An aircraft's motor stands on a tube that plugs into the top of a thin-walled pod, and this socket holds the tube's foot. Along the tube's axis, from the pod's skin as zero: the skin has a 48 mm hole, and a 3 mm plywood plate with a 43.2 mm hole lies 40 to 43 mm below. The tube is 40 mm outside and 36 mm inside, ends 45 mm below, and has a 4.2 mm cross hole 12.5 mm above; from 18 mm up it carries a brace. Three 4 mm motor leads and a thin sensor wire rise inside it. The tube leans 46° aft. At launch, 0.45 kg on it, some 60 mm higher than the skin, is thrown aft at 134 m/s²; with its weight that makes 4 N m. The motor twists with up to 1.5 N m. The tube must come out for repair. Yearly need: 120.

A thin skin can't hold 4 N m alone, so the socket reaches down to the plywood plate. Over about 41 mm the couple is only some 100 N at each, and both joints are glued.

It is turned from aluminium tube. The upper part is 47.8 mm across, to fill the skin's hole, and steps down 16 mm below the skin to a 43 mm spigot for the plate. The spigot's wall is still 1.45 mm, and 4 N m bends it with less than 3 MPa.

The bore is 40.1 mm, a slip fit for the tube. At the bottom a 3 mm ledge narrows it to 36 mm: the tube stands on it, and the leads pass without a step.

One M4 cross bolt keeps the tube in and takes the twist, 1.5 / 0.04 = 38 N a side. The rim ends at 18 mm, under the brace. Three grooves, 2 mm wide, run round the upper part.

CAD program (CadQuery, mm):

```python
"""Pylon socket."""

import cadquery as cq

PYLON = (40, 36)
PYLON_FOOT = -45
PYLON_SOCKET, PYLON_SPIGOT, PYLON_SOCKET_SPAN, PYLON_SCREW_Z = 47.8, 43, (-48, -16, 18), 12.5
PYLON_GROOVES = (-5, -0.5, 4)
PYLON_GROOVE = (45, 2)
SOCKET_PLAY, PYLON_BOLT_HOLE = 0.1, 4.2  # the tube's play in the bore, on the diameter; for M4


def turned(*profile):
    """A solid of revolution about z from its (diameter, z) outline."""
    return (
        cq.Workplane("XZ")
        .polyline([(d / 2, z) for d, z in profile])
        .close()
        .revolve(360, (0, 0, 0), (0, 1, 0))
    )


def tube(section, length):
    return cq.Workplane("XY").circle(section[0] / 2).circle(section[1] / 2).extrude(length)


low, step, top = PYLON_SOCKET_SPAN
bore = PYLON[0] + SOCKET_PLAY
socket = turned(
    (PYLON[1], low),
    (PYLON_SPIGOT, low),
    (PYLON_SPIGOT, step),
    (PYLON_SOCKET, step),
    (PYLON_SOCKET, top - 1),
    (PYLON_SOCKET - 2, top),
    (bore + 1, top),
    (bore, top - 0.5),
    (bore, PYLON_FOOT),
    (PYLON[1], PYLON_FOOT),
)
for z in PYLON_GROOVES:
    socket = socket.cut(tube((PYLON_SOCKET + 2, PYLON_GROOVE[0]), PYLON_GROOVE[1]).translate((0, 0, z)))
socket = socket.cut(
    cq.Workplane("XZ", origin=(0, 0, PYLON_SCREW_Z))
    .circle(PYLON_BOLT_HOLE / 2)
    .extrude(PYLON_SOCKET, both=True)
)

result = socket
```
